One block holds a laser cutting head's optics. Datum: the beam's axis (20 mm beam), z = 0 at the carriage's middle.

- Carriage: face 32 behind the axis; M5 threads at ±27, z ±18; two 4 mm pins at ±27, z 0.
- Drawers, 48 × 14 × 51.5 deep with 6.5 corners, enter from the front at z 42, -72 and -104. Each has M3 screws at (25, 11) and (-25, -11) from its centre and a 1.5 mm O-ring.
- Barrels with 25 mm spigots at z 66 and -130, each on four M4, 53 circle. The lower joint holds 20 bar with a 25 × 2 O-ring.
- Gas: M10 × 1, z -121, on the side away from the slide.
- Water plate behind: M4 at ±27, z -60 and -120.
- Preamplifier, slide side, 35 from the axis: M3 at ±14, z -118.

60 a year.

The lenses must share one axis and lose heat to the water plate, so I mill the body from a single block of 6061, 64 × 70 × 196. The Ø25 beam way is reamed right through in one pass, and both barrels centre in it.

Each drawer's pocket has 0.1 mm of play and stops 12 mm short of the back. A 45° lead-in, 2.1 deep, holds its O-ring. Between the two lower pockets 17.9 mm of metal remains behind the lead-ins.

Gas at 20 bar on the lower joint's Ø30.2 recess pushes with 1.4 kN, or 360 N on each M4, whose threads are 10 deep. The recess is 1.5 deep, which squeezes the 2 mm ring by a quarter. The gas port fits between the lowest pocket and the end face.

Four M5 screws pass from the front, sunk 21 mm, so the head comes off its carriage without being opened.

CAD program (CadQuery, mm):

```python
"""Optics body."""

import cadquery as cq

SIDES = (1, -1)

CLEAR = {3: 3.4, 4: 4.5, 5: 5.5, 6: 6.6, 8: 9, 10: 11, 12: 13.5, 16: 17.5}
COUNTERBORE = {3: 6.5, 4: 8, 5: 10, 6: 11, 8: 15, 10: 18, 12: 20, 16: 26}
FIT = 0.04
RUN = 0.1
BODY_W, BODY_D, BODY_Z, BODY_SCREWS, BEAM_D = 70, 64, (-130, 66), (54, 36), 25
BODY_DOWELS = (4, 14)  # ISO 2338 pins, diameter and length, sliding in this piece
COLD_AT = (BODY_D / 2, 0, -90)
COLD_SCREWS = (54, 60)
PREAMP_AT = (0, BODY_W / 2, -114)
PREAMP_SCREWS = [(-4, s * 14) for s in SIDES]
GROOVE_W = 2.6
GROOVE_H = 1.5
COLLIMATOR_Z = 42
FOCUS_Z = -72
GLASS_Z = -104
DRAWER = (48, 14, 51.5)
DRAWER_R = 6.5
DRAWER_SCREWS = (50, 22)
DRAWER_LEAD = 2.1
BARREL_PCD = 53
GAS_AT = (0, -BODY_W / 2, -121)
GAS_THREAD = 10


def rounded(w, h, r):
    return cq.Sketch().rect(w, h).vertices().fillet(r)


DRAWER_HOLES = [(s * DRAWER_SCREWS[1] / 2, s * DRAWER_SCREWS[0] / 2) for s in SIDES]
DRAWER_POCKET = (DRAWER[0] + RUN, DRAWER[1] + RUN)

front = cq.Workplane("ZY", origin=(-BODY_D / 2, 0, 0))
back = cq.Workplane("YZ", origin=(BODY_D / 2, 0, 0))
top = cq.Workplane("XY", origin=(0, 0, BODY_Z[1]))
bottom = cq.Workplane("YX", origin=(0, 0, BODY_Z[0]))

body = (
    cq.Workplane("XY", origin=(0, 0, BODY_Z[0]))
    .rect(BODY_D, BODY_W)
    .extrude(BODY_Z[1] - BODY_Z[0])
    .copyWorkplane(top)
    .pushPoints([(0, 0)])
    .hole(BEAM_D)
)

for z in (COLLIMATOR_Z, FOCUS_Z, GLASS_Z):
    opening = cq.Workplane("YZ", origin=(-BODY_D / 2, 0, z))
    pocket = opening.placeSketch(rounded(*DRAWER_POCKET, DRAWER_R)).extrude(DRAWER[2] + 0.5)
    lead = opening.placeSketch(
        rounded(*(size + 2 * DRAWER_LEAD for size in DRAWER_POCKET), DRAWER_R + DRAWER_LEAD)
    ).extrude(DRAWER_LEAD, taper=45)
    body = (
        body.cut(pocket)
        .cut(lead)
        .copyWorkplane(cq.Workplane("ZY", origin=(-BODY_D / 2, 0, z)))
        .pushPoints(DRAWER_HOLES)
        .hole(3, 8)
    )

body = (
    body.copyWorkplane(front)
    .rarray(BODY_SCREWS[1], BODY_SCREWS[0], 2, 2)
    .cboreHole(CLEAR[5], COUNTERBORE[5], BODY_D - 43)
)

for end in (bottom, top):
    body = body.copyWorkplane(end).polarArray(BARREL_PCD / 2, 45, 360, 4).hole(4, 10)

result = (
    body.copyWorkplane(bottom)
    .pushPoints([(0, 0)])
    .hole(BEAM_D + 2 * GROOVE_W, GROOVE_H)
    .copyWorkplane(cq.Workplane("XZ", origin=GAS_AT))
    .pushPoints([(0, 0)])
    .cboreHole(GAS_THREAD - 1, GAS_THREAD, 10, BODY_W / 2)
    .copyWorkplane(back)
    .pushPoints([(s * BODY_SCREWS[0] / 2, 0) for s in SIDES])
    .hole(BODY_DOWELS[0] + FIT / 2, BODY_DOWELS[1] / 2 + 2)
    .copyWorkplane(cq.Workplane("YZ", origin=COLD_AT))
    .rarray(*COLD_SCREWS, 2, 2)
    .hole(4, 8)
    .copyWorkplane(cq.Workplane("ZX", origin=PREAMP_AT))
    .pushPoints(PREAMP_SCREWS)
    .hole(3, 8)
)
```
